This piece holds a scanning lidar of 190 g in the middle of a delivery robot's base. The lidar is 66 mm across, stands up through a 70 mm hole in a 4 mm steel deck and has its base level with the deck's underside. It has four M4 threads, 8 mm deep, on a 36 mm square, and its cable leaves from the centre of the base. The deck has four M4 threads at x = ±42, y = ±22 from the lidar's axis. For service, lidar and holder must come down through an opening below that spans x = ±60 and reaches from y = -208 to 36. The scan has to stay level while the robot drives over sills. 2,000 a year.

The lidar's base is level with the deck's underside, so a flat plate screwed up against the deck puts it at the right height with no bends or spacers. It is lasered from 3 mm steel and zinc plated. That is stiff for 190 g, and an M4 × 8 screw still gets 5 mm of thread in the lidar.

The outline is 100 × 60 mm with 5 mm corners. This leaves 8 mm from the deck screws' centres to the edges. The rear edge at y = 30 passes the opening's edge at 36, so the plate comes straight down with the lidar on it.

All eight holes are 4.5 mm, so the screws go in from below on both patterns. A 20 mm hole in the middle lets the cable out.

CAD program (CadQuery, mm):

```python
"""Lidar plate."""

import cadquery as cq

LIDAR_HOLES = 36
MOUNT_SIZE, MOUNT_T, MOUNT_HOLES = (100, 60), 3, (84, 44)  # the lidar comes down through deck and hatch on this plate

thickness = MOUNT_T

result = (
    cq.Workplane("XY")
    .rect(*MOUNT_SIZE)
    .extrude(thickness)
    .edges("|Z")
    .fillet(5)
    .cut(cq.Workplane("XY").rarray(*MOUNT_HOLES, 2, 2).circle(4.5 / 2).extrude(thickness))
    .cut(cq.Workplane("XY").rarray(LIDAR_HOLES, LIDAR_HOLES, 2, 2).circle(4.5 / 2).extrude(thickness))
    .cut(cq.Workplane("XY").circle(20 / 2).extrude(thickness))
)
```
